- Job: return a toothed belt at the far end of a robot's arm link. Distances run along the axis from the pulley's inner end.
- Belt: T20 profile, 40 mm wide, starting at 0; the driving pulley has 15 teeth and this one must match its speed. Guides between the pulleys keep the belt in line.
- Bearings: two 6808 (40 × 52 × 7) on a fixed journal, at 20–27 and 29–36.
- A fixed drum, 72 mm in diameter and on the same axis, reaches in from the inner end to 18.
- The pulley's axis shifts 1.5 mm either way from the drum's to tension the belt.
- A fixed flange stands at 39, inside the belt's loop. Two screw heads on it reach in to 36.5, up to 35 mm from the axis.
- Load: 110 N in each belt run; on a stair edge, up to 400 N, the robot's whole weight.
- Mud and rain.
- Ten a year.

Matching the driver means 15 grooves and an outside diameter of 15 × 20/π − 2 × 1.43 = 92.6 mm. I turn it from 6061 and mill the grooves halfway from each end, so the cutter reaches only 19 mm.

The fixed drum decides the inside. A 79 mm bore leaves 3.5 mm round it, or 2 mm when the axis has shifted by 1.5. That still leaves 1.6 mm of metal under the grooves.

The hub has to sit beyond the drum's end. Its two seats are bored 0.02 mm tight, and each bearing is pressed in from its own side against a 2 mm shoulder between them. Recesses round the hub leave a 2 mm web in line with that shoulder and a hub wall of 2.3 mm.

The rim is 38 mm wide, which keeps 1 mm from the flange; the belt overhangs it by 2 mm. The hub ends at 36, 0.5 mm short of the screw heads. The belt's middle lies 8 mm inboard of the bearings' middle, so the pair also takes a tilting load.

CAD program (CadQuery, mm):

```python
"""Belt idler. The pulley at the elbow. Its two bearings are pressed in from either side of its web. The x axis is the pulley's; its inner end, the brief's 0, lies at x = 43."""

import math
import cadquery as cq

LEAD_IN = 0.5
BEARINGS = {688: (8, 16, 5), 6001: (12, 28, 8), 6002: (15, 32, 9), 6805: (25, 37, 7), 6806: (30, 42, 7), 6808: (40, 52, 7), 6900: (10, 22, 6), 5008: (50, 66, 8)}
PRESS = 0.02
TOOTH_PITCH, CORD_HEIGHT, GROOVE_DEPTH, GROOVE_FLOOR, GROOVE_FLANK, GROOVE_CORNER = 20, 1.43, 5.2, 7, 25, 2.5


def wheel_radius(teeth):
    return teeth * TOOTH_PITCH / (2 * math.pi) - CORD_HEIGHT


LINK_BELT_X = 43
PULLEY_TEETH = 15
PULLEY_R = wheel_radius(PULLEY_TEETH)
PULLEY_RIM_END = 81
PULLEY_ROOM = 79
IDLER_SEATS = (63, 72)


def belt_groove(start, end, teeth):
    """A T20 groove of a wheel across X, toward +y."""
    floor, rise = wheel_radius(teeth) - GROOVE_DEPTH, GROOVE_DEPTH + 1
    mouth = GROOVE_FLOOR / 2 + rise * math.tan(math.radians(GROOVE_FLANK))
    return (
        cq.Workplane("YZ", origin=(start, 0, 0))
        .polyline([(floor, -GROOVE_FLOOR / 2), (floor + rise, -mouth), (floor + rise, mouth), (floor, GROOVE_FLOOR / 2)])
        .close()
        .extrude(end - start)
        .edges("|X and <Y")
        .fillet(GROOVE_CORNER)
    )


(_, outside, width), (first, second) = BEARINGS[6808], IDLER_SEATS
room = PULLEY_ROOM / 2
hub = (outside + 4.5) / 2
seat = (outside - PRESS) / 2
bore = (outside - 3) / 2

# Half section: rim, web and the hub round the two bearing seats
idler = (
    cq.Workplane("XY")
    .polyline([
        (LINK_BELT_X, room + LEAD_IN),
        (LINK_BELT_X + LEAD_IN, room),
        (first + width, room),
        (first + width, hub),
        (first, hub),
        (first, seat + LEAD_IN),
        (first + LEAD_IN, seat),
        (first + width, seat),
        (first + width, bore + LEAD_IN),
        (first + width + LEAD_IN, bore),
        (second - LEAD_IN, bore),
        (second, bore + LEAD_IN),
        (second, seat),
        (second + width - LEAD_IN, seat),
        (second + width, seat + LEAD_IN),
        (second + width, hub),
        (second, hub),
        (second, room),
        (PULLEY_RIM_END - LEAD_IN, room),
        (PULLEY_RIM_END, room + LEAD_IN),
        (PULLEY_RIM_END, PULLEY_R - LEAD_IN),
        (PULLEY_RIM_END - LEAD_IN, PULLEY_R),
        (LINK_BELT_X + LEAD_IN, PULLEY_R),
        (LINK_BELT_X, PULLEY_R - LEAD_IN),
    ])
    .close()
    .revolve(360, (0, 0, 0), (1, 0, 0))
)

groove = belt_groove(LINK_BELT_X, PULLEY_RIM_END, PULLEY_TEETH)
for k in range(PULLEY_TEETH):
    idler = idler.cut(groove.rotate((0, 0, 0), (1, 0, 0), k * 360 / PULLEY_TEETH))

result = idler
```
